Two pins on an AGV's lifting deck locate the rack that it picks up. The rack has a 46 mm hole for each, in a 6 mm steel plate. When the rack is seated, the plate's underside is 3 mm above the deck's top face, which is the datum. With the deck down there are 33 mm between that face and the rack, and the pin must pass below with room for uneven floors.

The vehicle may stop up to 20 mm off the hole's centre, and the pin has to draw the rack into place as the deck rises. If it misses altogether, its tip carries up to 1.8 kN. The deck is 10 mm thick and is screwed from below with an M8 countersunk screw, 20 mm long. We use 400 pins a year, indoors.

Height is a bargain between catching the hole and passing under the rack. At 23 mm the pin reaches 20 mm past the rack's underside and still clears it by 10 mm with the deck down.

The top 16 mm is a cone that runs out to a flat tip of 4 mm. The hole's radius of 23 less the tip's 2 gives a catch of 21 mm, just over what is asked. The flank rises at 40°, steep enough for steel to slide on steel. Below the cone, 7 mm stays cylindrical at 42 mm diameter, so 4 mm of it stands inside the seated plate, with 2 mm of play all round.

A missed hole puts 1.8 kN on 12.6 mm² of tip, 143 MPa, so I choose C45 and turn it from bar. An M8 thread 12 mm deep takes the 10 mm of screw that comes through the deck. Zinc keeps off rust.

CAD program (build123d, mm):

```python
"""Hitch pin."""

from build123d import *

X, Y, Z = Vector(1, 0, 0), Vector(0, 1, 0), Vector(0, 0, 1)
CUT, ADD = Mode.SUBTRACT, Mode.ADD
RUBBER_T = 3
PIN_D = 42
PIN_REACH = 20
PIN_TIP, PIN_CONE, PIN_THREAD = 4, 16, 12  # the cone finds a hole that is 21 off


def at(x=0, y=0, z=0, up=Z, right=None):
    """A place whose z points along up."""
    return Location(Plane((x, y, z), x_dir=right or (Y if abs(Vector(up).X) > 0.999 else X), z_dir=up))


def bore(places, d, depth):
    """Holes that sink from each place against its z."""
    with Locations(*places):
        Cylinder(d / 2, depth, align=(Align.CENTER, Align.CENTER, Align.MAX), mode=CUT)


def turned(points, mode=ADD):
    """Revolves a half section of (radius, z) points about z."""
    with BuildSketch(Plane.XZ, mode=Mode.PRIVATE) as half:
        Polygon(*points, align=None)
    revolve(half.sketch, Axis.Z, mode=mode)


r, top = PIN_D / 2, RUBBER_T + PIN_REACH
with BuildPart() as pin:
    turned([(0, 0), (r - 0.5, 0), (r, 0.5), (r, top - PIN_CONE), (PIN_TIP / 2, top), (0, top)])
    bore([at(up=-Z)], 8, PIN_THREAD)

result = pin.part
```
